We need a spring that clamps a plastic gear against a cone on its shaft, so that the pair drives normally and slips when forced. It must pass 34.3 mN m even when grease brings friction down to 0.05, and slip below 100 mN m at 0.08.

Datum: a shoulder on the shaft, 3.5 mm across, z toward the gear. The spring's inner edge is held up against this shoulder from below, round a 2.85 mm brass stem that can be spread after fitting. The gear offers a ring 6.5 to 7.5 mm across, at z = 0.1 on its outer edge. The cone has a 35 degree half angle and a mean radius of 2.15 mm. The spring must turn with the shaft, so that both faces rub.

A neighbouring pinion leaves 4.0 mm of radius; a wheel below is at z = -0.9, and the spread metal needs room too. 900,000 a year.

Each newton of clamp gives friction x (2.15 / sin 35 + 3.5) = friction x 7.25 mN m. Passing 34.3 at 0.05 takes at least 95 N; staying below 100 at 0.08 allows 172 N. The aim is about 145 N, which slips at 84 mN m.

A coil spring has no room in 0.9 mm of height. A disc spring does: 7.6 mm across, 0.3 thick, inside the 4.0 mm radius. Its free dish is 0.33 mm, and the gear presses the rim back by 0.23. A dish slightly deeper than the thickness flattens the force curve there, so small height errors change the clamp less. The force is an estimate, to be tested by slip torque.

The 2.9 mm bore has four round notches of 0.6 mm, which the spread brass fills to key it to the shaft. It is stamped and dished from soft spring steel strip, then hardened and tempered, since hard strip would spring back almost flat.

CAD program (CadQuery, mm):

```python
"""Clutch clip. A disc spring in its free shape; fitted, the gear's land holds its rim down by the preload.
Here z = 0 is the underside of its inner edge; the shaft's shoulder, the brief's datum, is at z = 0.3."""

import cadquery as cq

CLIP_D, CLIP_BORE, CLIP_T, CLIP_DISH = 7.6, 2.9, 0.3, 0.33  # hardened and tempered after dishing
CLIP_KEYS, CLIP_KEY_D = 4, 0.6  # notches in its bore, which the staked brass fills

inner, outer = CLIP_BORE / 2, CLIP_D / 2
notches = (
    cq.Workplane("XY")
    .polarArray(inner, 0, 360, CLIP_KEYS)
    .circle(CLIP_KEY_D / 2)
    .extrude(CLIP_DISH + CLIP_T)
)

result = (
    cq.Workplane("XZ")
    .polyline([(inner, 0), (outer, CLIP_DISH), (outer, CLIP_DISH + CLIP_T), (inner, CLIP_T)])
    .close()
    .revolve(360, (0, 0, 0), (0, 1, 0))
    .cut(notches)
)
```
